Each of a spray drone's six arms begins with a fixed inner beam, 18,000 a year, which carries the rotor's lift into the body: 147 N upward at 764 mm from the beam's inner end. From that end, an octagonal body socket 35.2 mm across flats holds it up to 111 mm, with M3 screws from above and below at 22 and 68 mm; a hinge with a like socket covers 253 to 302 mm, where it stops, and has M3 screws on four sides at 262 and 284 mm. Power leads run through the middle in loose coils 28.5 mm across, and spray reaches the outside.

Both sockets are octagonal, so one constant section serves the whole 302 mm. That makes it an extrusion, drawn afterwards so that its 35 mm across flats fits the 35.2 mm sockets closely.

The coiled leads set the bore at 29 mm, which leaves a 3 mm wall at the flats. Bending is worst where the body lets go: 147 N × 653 mm = 96 N m. Counted only as a 35 × 29 mm round tube, the section has 2,225 mm³, so it bears 43 MPa. 6061-T6 yields at about 275 MPa.

Twelve M3 threads are tapped straight into the wall, which gives six turns each and needs no nuts inside. The corners have 8 mm radii. Anodising protects the metal from spray.

The part in CadQuery (millimetres):

```python
"""Arm stub."""

import math
import cadquery as cq

HINGE_R = 370
ROOT_R = 156
WELL_R = 58
RIB_RINGS = (WELL_R + 2, 82, 105, 128, ROOT_R - 2)
STUB_SCREWS = (RIB_RINGS[1], RIB_RINGS[3])
STUB_AF, STUB_CORNER, STUB_BORE = 35, 8, 29
STUB_FROM, STUB_L = 60, 302
HINGE_SCREWS = (-48, -26)
ALONG_X = "YZ"  # sketch in y, z


def cos(angle):
    return math.cos(math.radians(angle))


def sin(angle):
    return math.sin(math.radians(angle))


def octagon(across):
    r = across / 2 / cos(22.5)
    return [(r * cos(22.5 + 45 * k), r * sin(22.5 + 45 * k)) for k in range(8)]


ROOT_TAPS = [(r - STUB_FROM, 0) for r in STUB_SCREWS]
HINGE_TAPS = [(HINGE_R + x - STUB_FROM, 0) for x in HINGE_SCREWS]


def taps(plane, spots):
    """Screw holes across the whole stub, square to the plane."""
    return cq.Workplane(plane).pushPoints(spots).circle(3 / 2).extrude(STUB_AF, both=True)


stub = (
    cq.Workplane(ALONG_X)
    .polyline(octagon(STUB_AF))
    .close()
    .extrude(STUB_L)
    .edges("|X")
    .fillet(STUB_CORNER)
)
bore = cq.Workplane(ALONG_X).circle(STUB_BORE / 2).extrude(STUB_L)

result = (
    stub.cut(bore)
    .cut(taps("XY", ROOT_TAPS + HINGE_TAPS))
    .cut(taps("XZ", HINGE_TAPS))
)
```
